- Rotating base of a laser range finder in a household robot; 330 rpm for 1,100 hours.
- Datum: the turning axis at the bearing's top face; y points backward.
- Bearing: 20 mm bore, 7 mm deep, below the datum. Light passes down its middle; a 12 × 22 mm coil ring is bonded below.
- Drive: a 1.5 mm round belt at height 5, on a 29 mm radius.
- Hood: radius 30.5, its rim at height 6; two screws at y −20 and 22.5, height 28.6.
- Slotted sensor at radius 25.6, its slot 2.6 wide and open above height 0.3; it must read speed and a zero mark.
- Laser at x −17.5, camera at x 16: undersides at height 19, each with 2.02 mm holes at y −3 and −13, and a screw at x −10 or 6, y −16. Their aim must not shift.
- Circuit board: height 9.5, screws at x ±14, y 10.
- 60,000 a year.

Laser and camera measure by the angle between them, so one stiff PC-ABS moulding carries both. Each sits on two 2 mm pegs that set its aim, and a screw only holds it down. Ribs join the tall posts under them.

A hollow spigot goes through the bearing and is over 16 mm wide inside, more than the coil ring's 12 mm hole. It is 20.04 mm across for the top 2.7 mm only, so it presses in firmly without being forced over the full depth.

The belt runs on the table's 56.5 mm edge. A flange below keeps it from slipping down, and the hood's rim forms the upper flange. A complete groove in this piece would need slides; this way the mould simply parts at the lower flange.

Fifteen teeth hang under the table and pass through the sensor's slot. One is shorter than the rest and marks zero. Posts with pilots for small tapping screws carry the board and the hood.

The model, in build123d:

```python
"""Turntable. Heights count from the floor under the robot; the brief's datum, the bearing's top face, lies at z = 61."""

import math
from build123d import *

WALL = 2
THIN = 1.6
DRAFT = 0.5
PRESS = 0.04
LAND = 2.7  # the straight part of a moulded seat
PILOT = 2.3
BOSS = 6.6
SMALL_PILOT = 1.75
SMALL_BOSS = 5
HEAD_R = 30.5
HEAD_TOP = 93.6
LASER_X = -17.5
CAMERA_X = 16
LIDAR_BASE_Z = 59
TABLE_Z = 67
OPTICS_Z = 80
BELT_D = 1.5
BELT_R = 29
LIDAR_BEARING = (20, 32, 7)
INDEX_R, INDEX_TEETH = 25.6, 15
HEAD_POSTS, HEAD_BOARD_POSTS, HEAD_BOARD_Z = [(0, -20), (0, 22.5)], [(14, 10), (-14, 10)], 70.5
OPTICS_PEGS_Y, OPTICS_SCREWS = (-3, -13), {LASER_X: (-10, -16), CAMERA_X: (6, -16)}


def sin(angle):
    return math.sin(math.radians(angle))


def cos(angle):
    return math.cos(math.radians(angle))


def tan(angle):
    return math.tan(math.radians(angle))


def lean(height, draft=DRAFT):
    """How far a drafted wall leans over this height."""
    return height * tan(draft)


def polar(radius, angle, centre=(0, 0)):
    return centre[0] + radius * cos(angle), centre[1] + radius * sin(angle)


def rects(size, *points, grow=0):
    """Rectangles (width, height, corner) about the points."""
    with BuildSketch() as sketch:
        with Locations(*(points or [(0, 0)])):
            width, height = size[0] + 2 * grow, size[1] + 2 * grow
            RectangleRounded(width, height, size[2] + grow) if len(size) > 2 else Rectangle(width, height)
    return sketch.sketch


def discs(d, *points):
    with BuildSketch() as sketch:
        with Locations(*(points or [(0, 0)])):
            Circle(d / 2)
    return sketch.sketch


def ring(inner, outer, at=(0, 0)):
    return discs(outer, at) - discs(inner, at)


def poly(*points, r=0):
    turn = sum(a[0] * b[1] - b[0] * a[1] for a, b in zip(points, points[1:] + points[:1]))
    with BuildSketch() as sketch:
        Polygon(*(points if turn > 0 else points[::-1]), align=None)
        if r:
            fillet(sketch.vertices(), r)
    return sketch.sketch


def prism(sketch, z0, z1, draft=DRAFT, on=Plane.XY):
    """The sketch drawn from z0 to z1 over a plane, narrowing on its way by the draft."""
    start, way, solids = on.offset(z0), on.z_dir * (z1 - z0), []
    for face in sketch.faces():
        solid = Solid.extrude(start * face, way)
        sides = [f for f in solid.faces() if abs(f.normal_at().dot(on.z_dir)) < 0.5]
        solids.append(solid.draft(sides, Plane(start.origin, z_dir=way), draft) if draft else solid)
    return solids


def turned(*profile, at=(0, 0)):
    """A profile of (radius, height) revolved about an upright axis."""
    return Pos(at) * Solid.revolve(Face(Wire.make_polygon([(r, 0, z) for r, z in profile])), 360, Axis.Z)


def pad(*args, **words):
    add(prism(*args, **words))


def posts(points, d, z0, z1, lead=0, draft=DRAFT, on=Plane.XY):
    """Round posts from z0 to z1, with a lead-in at the tip."""
    tip, way = d / 2 - abs(z1 - z0) * tan(draft), math.copysign(lead, z1 - z0)
    end = [(tip, z1 - way), (tip - lead, z1)] if lead else [(tip, z1)]
    add([on * turned((0, z0), (d / 2, z0), *end, (0, z1), at=p) for p in points])


def bores(points, d, z0, z1, lead=0.3, draft=DRAFT, on=Plane.XY):
    """Round holes from their mouth at z0, which has a lead-in, to z1."""
    tip, way = d / 2 - abs(z1 - z0) * tan(draft), math.copysign(lead, z1 - z0)
    mouth = [(d / 2 + lead, z0), (d / 2, z0 + way)] if lead else [(d / 2, z0)]
    add([on * turned((0, z0), *mouth, (tip, z1), (0, z1), at=p) for p in points], mode=Mode.SUBTRACT)


def holes(points, d, z0, z1, on=Plane.XY):
    bores(points, d, z0, z1, 0, 0, on)


def bosses(points, z0, z1, depth=8.6, small=False, on=Plane.XY):
    """Posts with a pilot for a tapping screw in their tip."""
    posts(points, (SMALL_BOSS if small else BOSS) - 0.6 + 2 * max(lean(abs(z1 - z0)), 0.3), z0, z1, on=on)
    bores(points, SMALL_PILOT if small else PILOT, z1, z1 - math.copysign(depth, z1 - z0), on=on)


LIDAR_PLATE_TOP = LIDAR_BASE_Z + WALL
BEARING_Z = LIDAR_PLATE_TOP - LIDAR_BEARING[2]

bore, groove, under = LIDAR_BEARING[0], BELT_R - BELT_D / 2, TABLE_Z - WALL
with BuildPart() as table:
    add(turned((bore / 2 - 1.8, BEARING_Z), (bore / 2 - 0.4, BEARING_Z), (bore / 2 - 0.06, BEARING_Z + 0.5), (bore / 2 + PRESS / 2, LIDAR_PLATE_TOP - LAND), (bore / 2 + PRESS / 2, LIDAR_PLATE_TOP), (11.4, LIDAR_PLATE_TOP), (11.5, under),
               (groove - 1.2, under), (groove - 1.2, under - 1.3), (HEAD_R, under - 1.3), (HEAD_R, under), (groove, under), (groove, TABLE_Z), (bore / 2 - 1.6, TABLE_Z)))
    step = 360 / INDEX_TEETH
    index = [ring(2 * INDEX_R - 1.2, 2 * INDEX_R + 1.2) & poly((0, 0), polar(40, k * step), polar(40, (k + (0.5 if k else 0.3)) * step)) for k in range(INDEX_TEETH)]
    pad(Sketch(index), under, under - 3, 0)
    pad(Sketch([rects((8, THIN), *[(x, y) for y in OPTICS_PEGS_Y]) + rects((THIN, 10), (x, sum(OPTICS_PEGS_Y) / 2)) for x in OPTICS_SCREWS]), TABLE_Z, OPTICS_Z)
    pegs = [(x, y) for x in OPTICS_SCREWS for y in OPTICS_PEGS_Y]  # two pegs aim the laser, two the camera, and a screw holds each
    posts(pegs, 3, TABLE_Z, OPTICS_Z)
    posts(pegs, 2, OPTICS_Z, OPTICS_Z + 2, 0.3, 0)
    bosses(list(OPTICS_SCREWS.values()), TABLE_Z, OPTICS_Z, 6, True)
    bosses(HEAD_POSTS, TABLE_Z, HEAD_TOP - 4, 5.6, True)
    bosses(HEAD_BOARD_POSTS, TABLE_Z, HEAD_BOARD_Z, HEAD_BOARD_Z - under, True)
    holes([(-10, 19)], 2.4, under, TABLE_Z)

result = table.part
```
